- Floor of an open wafer frame cassette: ties two side plates together and rests the cassette on three locating blocks.
- Datum: underside, wafer axis at x 0, y 0, front toward −y.
- Side plates: grooves 6.2 mm high, floors 371 mm apart, running from y −198 to 190. M3 screws enter 5.3 mm at y −135, −35, 65 and 165, 3 mm above the underside. A 3 mm pin at y 0 must stand out 4 mm each side.
- Blocks, below: centred 133 mm out toward (±115, −80) and 110 mm out toward (0, 120). Each has a radial key, 40 × 9.95 mm with round ends, 2 mm high, and four M4 screws on a 44 × 40 mm grid reaching 5.8 mm up.
- Load: 128 N, docked.
- Air and wash water must pass through. Mass up to 1.5 kg.
- Yearly need: 300.

The grooves take a 6 mm plate with 0.2 mm of play. Solid, at 371 × 334 mm, it would weigh 2.0 kg in aluminium, over the limit. A hundred 25 mm holes bring it to about 1.2 kg and let air and water through. They sit in a honeycomb at 30.5 mm pitch, which leaves webs of about 5 mm, and skip a solid patch over each block for its keyway and threads.

I mill it from 8 mm 6061-T6 plate. Both faces are cut while it is still unpierced and can be held by vacuum, because they set the height of everything above. The holes follow once it is screwed to a fixture.

The keyways are 10 mm wide, for 0.05 mm of play, and 2.3 mm deep, so the block seats on its face and not on its key. The edges get blind M3 threads, tapped 7 mm deep, and a reamed hole for each pressed pin. The plate is anodised with these and the M4 threads masked.

CAD program (CadQuery, mm):

```python
"""Base plate."""

from math import atan2, cos, degrees, radians
import cadquery as cq

SPAN = 367
HOUSING_DEPTH = 2
BASE_W = SPAN + 2 * HOUSING_DEPTH
BASE_T = 6
BASE_FRONT, BASE_REAR, BASE_CHAMFER = -152, 182, 1
VENT_D, VENT_PITCH, VENT_CHAMFER = 25, 30.5, 0.5
FIELD_X, FIELD_Y, FIELD_COLUMNS, FIELD_ROWS = 41, -52, 5, 8
FRONT_ROW_Y, CORNER_VENT_Y = -134, -105
BASE_SCREW_Y, BASE_DOWEL_Y = (-135, -35, 65, 165), 0
PORT_PINS = ((115, -80), (-115, -80), (0, 120))
BLOCK_RADII = (133, 133, 110)  # middle of each block from the wafers' axis
KEY_W = 10
KEYWAY_L = 41
KEYWAY_DEPTH = 2.3
BLOCK_SCREW_GRID = (44, 40)
TAP_DRILL = {3: 2.5, 4: 3.3, 5: 4.2}
BLIND_THREAD = {3: (7, 8.5), 4: (10, 12.5), 5: (12.5, 15)}  # tapped, drilled
DOWEL = {3: (6, 4), 4: (10, 6)}  # length pressed in, to the end of its hole, and length that stands out
DOWEL_GRIP = 0.02
DOWEL_CHAMFER = 0.3
BLOCK_PLACES = [
    cq.Location((0, 0, 0), (0, 0, 1), degrees(atan2(y, x))) * cq.Location((r, 0, 0))
    for (x, y), r in zip(PORT_PINS, BLOCK_RADII)
]


def corners(grid):
    return [(sx * grid[0] / 2, sy * grid[1] / 2) for sx, sy in ((-1, -1), (1, -1), (1, 1), (-1, 1))]


def block_screw_points():
    return [(place * cq.Location((x, y, 0))).toTuple()[0][:2]
            for place in BLOCK_PLACES for x, y in corners(BLOCK_SCREW_GRID)]


def vent_points():
    """Honeycomb fields, symmetric in x, that leave a solid patch over each block."""
    half, across = VENT_PITCH / 2, VENT_PITCH * cos(radians(30))
    right = [(FIELD_X + column * across, FIELD_Y + column % 2 * half + row * VENT_PITCH)
             for column in range(FIELD_COLUMNS) for row in range(FIELD_ROWS - column % 2)
             if (column, row) != (FIELD_COLUMNS // 2, 0)]
    spine = [(half, FIELD_Y - half + row * VENT_PITCH) for row in range(4)]
    right += spine + [(half + n * VENT_PITCH, FRONT_ROW_Y) for n in range(5)]
    right += [(n * VENT_PITCH, FRONT_ROW_Y + across) for n in (1, 2)]
    right += [(FIELD_X + (FIELD_COLUMNS - 1) * across, CORNER_VENT_Y)]
    middle = [(0, FRONT_ROW_Y + across), (0, spine[-1][1] + across)]
    return right + middle + [(-x, y) for x, y in right]


top = cq.Workplane("XY", origin=(0, 0, BASE_T))
base = (
    cq.Workplane("XY", origin=(0, (BASE_FRONT + BASE_REAR) / 2, 0))
    .box(BASE_W, BASE_REAR - BASE_FRONT, BASE_T, centered=(True, True, False))
    .faces(">Z").edges("|X").chamfer(BASE_CHAMFER)
    .copyWorkplane(top)
    .pushPoints(vent_points())
    .cskHole(VENT_D, VENT_D + 2 * VENT_CHAMFER, 90)
    .copyWorkplane(top)
    .pushPoints(block_screw_points())
    .hole(4)  # M4
    .copyWorkplane(cq.Workplane("XY"))
    .pushPoints(BLOCK_PLACES)
    .slot2D(KEYWAY_L, KEY_W)
    .cutBlind(KEYWAY_DEPTH)
)

tapped, drilled = BLIND_THREAD[3]
for hand in (-1, 1):
    side = cq.Workplane(cq.Plane(origin=(hand * BASE_W / 2, 0, BASE_T / 2), xDir=(0, 1, 0), normal=(hand, 0, 0)))
    screws = [(y, 0) for y in BASE_SCREW_Y]
    base = (
        base.copyWorkplane(side).pushPoints(screws).hole(3, tapped)
        .copyWorkplane(side).pushPoints(screws).hole(TAP_DRILL[3], drilled)
        .copyWorkplane(side).pushPoints([(BASE_DOWEL_Y, 0)])
        .cskHole(3 - DOWEL_GRIP, 3 + 2 * DOWEL_CHAMFER, 90, DOWEL[3][0])
    )

result = base
```
